- Seats one bearing box of a rail cart's rear wheel and passes its load into a beam web.
- Datum: the axle's centre; "in" is toward the cart's middle.
- The box seats on two faces at right angles, 121 above the axle and 121 inward of it, through pads 215 × 58. The pads reach 150 from the axle away from the corner and 65 toward it.
- One M20 bolt per face, 125 from the axle on the side away from the corner. Pad and nut need 2 mm of adjustment each way.
- The web, 12 thick, stands centrally above the upper face and behind the inward one, where it ends 70 below the axle, clear of the lower nut. A window in its edge, 66 wide and 50 high, centred on the upper bolt, makes room for the upper nut. The frame's end plate is 255 outward.
- Load: 35 kN up; 45 kN up with 17 kN inward when the cart hits its buffers.
- 240 a year.

Two square faces and a load path into one web suggest a single strip bent to an L, with no weld in its corner. It is laser-cut from 12 mm S355, 70 wide, and bent once.

The inside radius is 40, over three times the thickness, which this steel bends without cracking. The flat faces then start 81 from the axle, so pads that end at 65 stay clear of the curve.

The load acts 42 mm off the pad's middle, so the pressure peaks at 2.2 × 45,000/(215 × 58) = 7.9 MPa. The pad's edge stands 23 mm out from the web's face, which bends the strip to about 87 MPa. The upper leg runs the full 255 to the end plate. The other leg hangs to 160 below the axle, past the bolt at 125. Both bolt holes are 24, giving an M20 bolt 2 mm each way.

The part in build123d (millimetres):

```python
"""Rear wheel flange."""

from build123d import *

THICK = 12
DECK_L = 2700
END_INSET = 8
INNER_FRONT = END_INSET + THICK
INNER_REAR = DECK_L - INNER_FRONT
MIDDLE, WHEELBASE = 1475, 1900
REAR_AXLE = MIDDLE + WHEELBASE / 2
SEAT = 121
FOOT_BOLT = 125
FLANGE_W, FLANGE_R, FLANGE_DROP = 70, 40, 160
FLANGE_HOLE = 24  # lets a seat pad and its nut be set 2 either way


def corners(sketch, *points):
    """The sketch's vertices nearest to the points."""
    return [sketch.vertices().sort_by_distance((*p, 0))[0] for p in points]


reach = INNER_REAR - REAR_AXLE

back = SEAT + THICK
with BuildPart() as flange:
    with BuildSketch() as outline:
        Polygon((-reach, SEAT), (SEAT, SEAT), (SEAT, -FLANGE_DROP), (back, -FLANGE_DROP), (back, back),
                (-reach, back), align=None)
        fillet(corners(outline, (SEAT, SEAT)), FLANGE_R)
        fillet(corners(outline, (back, back)), FLANGE_R + THICK)
    extrude(amount=FLANGE_W / 2, both=True)
    with Locations(Location((-FOOT_BOLT, SEAT, 0), (90, 0, 0)), Location((SEAT, -FOOT_BOLT, 0), (0, 90, 0))):
        Cylinder(FLANGE_HOLE / 2, 3 * THICK, mode=Mode.SUBTRACT)

result = flange.part
```
